A UAV's main wheel has a hub that splits at its middle plane, so that the tyre and its tube go on without levers. One part serves as both halves.

Distances are from the middle plane:

- Tyre 2.80/2.50-4: seat 102 mm across, bead out to 36 mm.
- One 6003 bearing (17 × 35 × 10 mm) in each half, outer face at 29 mm.
- A loose ring, 35.97 mm across and 7.8 mm long, centres the halves on each other.
- A brake disc carrier seats at 29 mm, on a spigot of 83.9 mm.
- Three M6 bolts on a 32 mm radius clamp everything.
- The tube's valve, 7.7 mm thick, enters at the middle plane, bends, and leaves sideways 31 mm from the axis.
- Landing load: 3.8 kN on the wheel.
- 48 a year.

Every fit is round and on one axis, so the half is turned from aluminium 6061, with the holes drilled after.

Outside, a 102 mm seat ends in a flange 116 mm across and 4 mm thick, which holds the bead. Inside, the steps follow the neighbours: a 36 mm recess, 4 mm deep, for the ring; a 30 mm bore that leaves the bearing a 2.5 mm shoulder; a 34.98 mm seat for a light press fit; and an 84 mm recess that centres the brake carrier. Each bearing passes 1.9 kN to its seat, only 5.4 MPa on 35 × 10 mm.

Three 18 mm holes between the bolts save weight. One of them is also the valve's way out. The valve reaches it through a 10.3 mm hole drilled with two halves face to face, so each keeps half of it.

One hazard remains: the bolts that hold the brake disc also hold the rim together, and if they are undone with air in the tyre, it drives the halves apart. A plain half would say nothing of this to whoever changes a disc. So the flange's end face, 16 mm wide, has the words "LET OUT ALL AIR BEFORE UNDOING BOLTS" engraved round the recess where the nuts are undone, 5 mm high and 0.3 mm deep. They end 49 mm from the axis, over the thick metal under the tyre's seat, so the 4 mm flange outside it keeps its full thickness.

The part in CadQuery (millimetres):

```python
"""Hub half. Split rim for a 4 inch tyre; the seat takes a 6003 bearing. The valve passes between the halves, and comes out by a lightening hole."""

import math
import cadquery as cq

SEAT = 0.02  # how much smaller its seat is than a bearing's outer ring, or a key
EDGE = 0.8  # lead-in chamfer of turned pieces
CLEAR = {3: 3.4, 4: 4.5, 5: 5.5, 6: 6.6, 8: 9, 10: 11, 12: 13}
RIM_D = 102
HUB_HALF = 40
HUB_FACE = 29
HUB_BOLT_R = 32
HUB_RECESS = 84
HUB_RING = (36, 4)
VALVE_HOLE = 10.3
WARNING = "LET OUT ALL AIR BEFORE UNDOING BOLTS"  # they hold the rim together as well as the disc
WARNING_R, WARNING_FONT, WARNING_DEPTH = 46.5, 7, 0.3  # middle of the letters; this font size makes capitals 5 high
LINE_MIDDLE = 0.3462  # height of the middle of a line of text above its baseline, per font size

rim, flange = RIM_D / 2, RIM_D / 2 + 7
recess, seat, bore, ring = HUB_RECESS / 2, (35 - SEAT) / 2, 15, HUB_RING[0] / 2

# Every outer corner has a chamfer.
profile = [
    (rim - EDGE, 0), (rim, EDGE),
    (rim, HUB_HALF - 4),
    (flange - EDGE, HUB_HALF - 4), (flange, HUB_HALF - 4 + EDGE),
    (flange, HUB_HALF - EDGE), (flange - EDGE, HUB_HALF),
    (recess + EDGE, HUB_HALF), (recess, HUB_HALF - EDGE),
    (recess, HUB_FACE),
    (seat + EDGE, HUB_FACE), (seat, HUB_FACE - EDGE),
    (seat, HUB_FACE - 10),
    (bore + EDGE, HUB_FACE - 10), (bore, HUB_FACE - 10 - EDGE),
    (bore, HUB_RING[1] + EDGE), (bore + EDGE, HUB_RING[1]),
    (ring, HUB_RING[1]),
    (ring, EDGE), (ring + EDGE, 0),
]
body = cq.Workplane("XZ").polyline(profile).close().revolve(360, (0, 0), (0, 1))

bolts = cq.Workplane("XY").polarArray(HUB_BOLT_R, 90, 360, 3).circle(CLEAR[6] / 2).extrude(HUB_HALF)
lightening = cq.Workplane("XY").polarArray(HUB_BOLT_R - 1, 30, 360, 3).circle(18 / 2).extrude(HUB_HALF)
valve = cq.Workplane("XZ").workplane(offset=HUB_BOLT_R).circle(VALVE_HOLE / 2).extrude(RIM_D / 2 - HUB_BOLT_R)
body = body.cut(bolts).cut(lightening).cut(valve)

# The first letter is set once more after the last, to give the full width of the line.
line = cq.Compound.makeText(
    WARNING + WARNING[0], WARNING_FONT, WARNING_DEPTH, font="Arial", halign="left", valign="bottom"
)
*letters, end = sorted(line.Solids(), key=lambda s: s.BoundingBox().xmin)
width = end.BoundingBox().xmin - letters[0].BoundingBox().xmin

# The warning runs round the rim, its middle at -x, with the feet of the letters outward.
warning = []
for letter in letters:
    box = letter.BoundingBox()
    x = (box.xmin + box.xmax) / 2
    # Joining the short curves of the outline first gives each letter smooth, whole walls.
    outline = cq.Workplane(obj=letter).faces(">Z").val().clean()
    warning.append(
        cq.Solid.extrudeLinear(outline, cq.Vector(0, 0, -WARNING_DEPTH))
        .translate(cq.Vector(-x, -WARNING_R - LINE_MIDDLE * WARNING_FONT, HUB_HALF - WARNING_DEPTH))
        .rotate(cq.Vector(0, 0, 0), cq.Vector(0, 0, 1), math.degrees((x - width / 2) / WARNING_R) - 90)
    )

result = body.cut(cq.Workplane(obj=cq.Compound.makeCompound(warning)))
```
